At full stroke, the table of an air slide has to strike a fixed, adjustable stop. We need the piece on the table's side that takes this blow.

Its seat is a 31 mm long recess in the table's flank, with a wall 2.5 mm high at each end. Measure from a centre midway between its two threads: the recess runs the flank's whole height, so its own middle lies higher. Two M8 threads, 10 mm deep in aluminium, lie 7.5 mm to each side along the travel; do not exceed 12 N m. The fixed stop has a urethane tip, 10.5 mm across, aimed along the travel at 14 mm out from the seat and 1.5 mm up.

The slide's body passes 9.5 mm below centre, and tools may begin 19 mm above. Each stop brings up to 0.24 J. The tip yields about 1 mm, and with the load's weight behind it the peak is near 700 N. One per slide, so 1,500 a year.

A plain block is enough, because the seat's end walls help to take the blow. It is 30.8 mm long, 0.2 mm less than the recess, 17 mm high to clear the body, and stands 25 mm out, so the whole tip lands on its end face.

I mill it from 6061 flat bar and anodise it. Both holes come from the outer side: 9 mm through, with 14 mm counterbores 9 mm deep. With 16 mm under the heads, M8 × 25 screws enter the table by 9 mm.

The short seat has a price. Each counterbore leaves 15.4 − 7.5 − 7 = 0.9 mm at the block's end. The tip reaches from 8.75 to 19.25 mm out, and this thin wall begins at 16 mm. The tip's centre bears on thicker metal, but the edge needs an endurance test.

The model, in OpenSCAD:

```openscad
// Stop block. The origin is the middle of its inner face, midway between the table's two threads.

$fn = 96;
eps = 0.01;

SIDES = [1, -1];
MOUTH = 0.3;  // chamfer at the mouth of a hole
SEAT_PLAY = 0.2;  // of the block between the end walls of its seat
TABLE_W = 92;
BLOCK_L = 31;
BLOCK_SEAT_Y = TABLE_W / 2 - 2.5;
BLOCK_HOLE_PITCH = 15;
BLOCK_OUT_Y = 68.5;
BLOCK_H = 17;
// clearance hole and counterbore, each with its depth: [d, head, sink, depth]
BLOCK_HOLE = [9, 14, 9, BLOCK_OUT_Y - BLOCK_SEAT_Y];


// A through hole that goes down from z = 0, with its counterbore and chamfered mouth.
module sunk_hole(hole) {
    r = hole[0] / 2;
    head_r = hole[1] / 2;
    sink = hole[2];
    depth = hole[3];
    rotate_extrude()
        polygon([
            [0, -depth - eps],
            [r, -depth - eps],
            [r, -sink],
            [head_r, -sink],
            [head_r, -MOUTH],
            [head_r + MOUTH + eps, eps],
            [0, eps]
        ]);
}


module block() {
    depth = BLOCK_HOLE[3];
    difference() {
        translate([-(BLOCK_L - SEAT_PLAY) / 2, 0, -BLOCK_H / 2])
            cube([BLOCK_L - SEAT_PLAY, depth, BLOCK_H]);
        for (s = SIDES)
            translate([s * BLOCK_HOLE_PITCH / 2, depth, 0])
                rotate([-90, 0, 0])
                    sunk_hole(BLOCK_HOLE);
    }
}

block();
```
